- Job: end stop for the upright axis of an industrial robot. The turning arm pushes a steel block along a curved groove, and the block crushes this piece against the groove's closed end.
- Datum: the robot's upright axis and the groove's floor.
- Groove: radii 140.9 to 163.1 mm, 36 mm deep, corners of radius 8.5 mm at its closed end. The block first touches 130° from that end.
- Block: pushes with a face 22 mm wide and 35.8 mm high.
- Above: a steel ring shuts the groove, except for a slot over the first 17° that lets the block's lug pass.
- Load: 1,200 J in one blow, to be taken within 30° of travel.
- Surroundings: under the turning column, indoors; coolant mist can reach it.
- Number: two in each robot, 3,000 a year.

The groove leaves nowhere to bulge, and a solid elastomer hardly shrinks in volume. The piece therefore needs empty room inside. A 30° stroke on a 152 mm radius is 80 mm long and sweeps 80 × 22 × 35 = 62 cm³. Twenty-two blind holes, 11.5 mm wide at the mouth and 10.5 at the end, give 65 cm³.

Hard TPU, about 74 Shore D, is injection moulded. It must be a polyether grade, as coolant mist slowly breaks down a polyester one. At a mean stress of 25 MPa it pushes back with 25 × 22 × 35 = 19 kN, which over 80 mm takes 1,500 J. That stress is an estimate and wants a crash test.

The holes open downward and end 4 mm under the top, so the face below the ring stays closed. They taper for the core, and the outside narrows by 0.4 mm a side over its height. The corners follow the groove's 8.5 mm radius.

The model, in CadQuery:

```python
"""Stop buffer. z = 0 is the groove's floor; the origin lies midway along the piece, and the robot's upright axis stands at x = -152, y = 0."""

import math
import cadquery as cq

STOP_R = 152
STOP_BLOCK_WIDE = 22  # trails in a curved groove, so that the robot's upright axis passes half a turn each way

# 74 Shore D; over its stroke, in degrees, it takes about 1500 J; the turning arm brings 1200 J at full load, reach and speed
HIGH = 35
ARC = 130
HOLES = 22
HOLE = 10.5

STOP_GROOVE_CORNER = 8.5


def polar(r, degrees):
    return r * math.cos(math.radians(degrees)), r * math.sin(math.radians(degrees))


def sector(inner, outer, half_angle, radius):
    """Part of a ring about the origin, to both sides of x, with round corners."""
    return (
        cq.Sketch()
        .arc((0, 0), outer, -half_angle, 2 * half_angle)
        .segment(polar(outer, half_angle), polar(inner, half_angle))
        .arc((0, 0), inner, half_angle, -2 * half_angle)
        .segment(polar(inner, -half_angle), polar(outer, -half_angle))
        .assemble()
        .vertices()
        .fillet(radius)
    )


def stop_track(draft):
    return sector(
        STOP_R - STOP_BLOCK_WIDE / 2 + draft,
        STOP_R + STOP_BLOCK_WIDE / 2 - draft,
        ARC / 2 - math.degrees(draft / STOP_R),
        STOP_GROOVE_CORNER - draft,
    )


def stop_buffer_room():
    """Cored holes, into which the buffer is crushed."""
    post = cq.Solid.makeCone((HOLE + 1) / 2, HOLE / 2, HIGH - 4)
    span = (ARC - 2) * (1 - 1 / HOLES)
    return (
        cq.Workplane("XY")
        .polarArray(STOP_R, -span / 2, span, HOLES)
        .eachpoint(lambda loc: post.moved(loc))
    )


def make_stop_buffer():
    buffer = (
        cq.Workplane("XY")
        .placeSketch(stop_track(0), stop_track(0.4).moved(cq.Location((0, 0, HIGH))))
        .loft(ruled=True)
    )
    return buffer.cut(stop_buffer_room()).translate((-STOP_R, 0, 0))


result = make_stop_buffer()
```
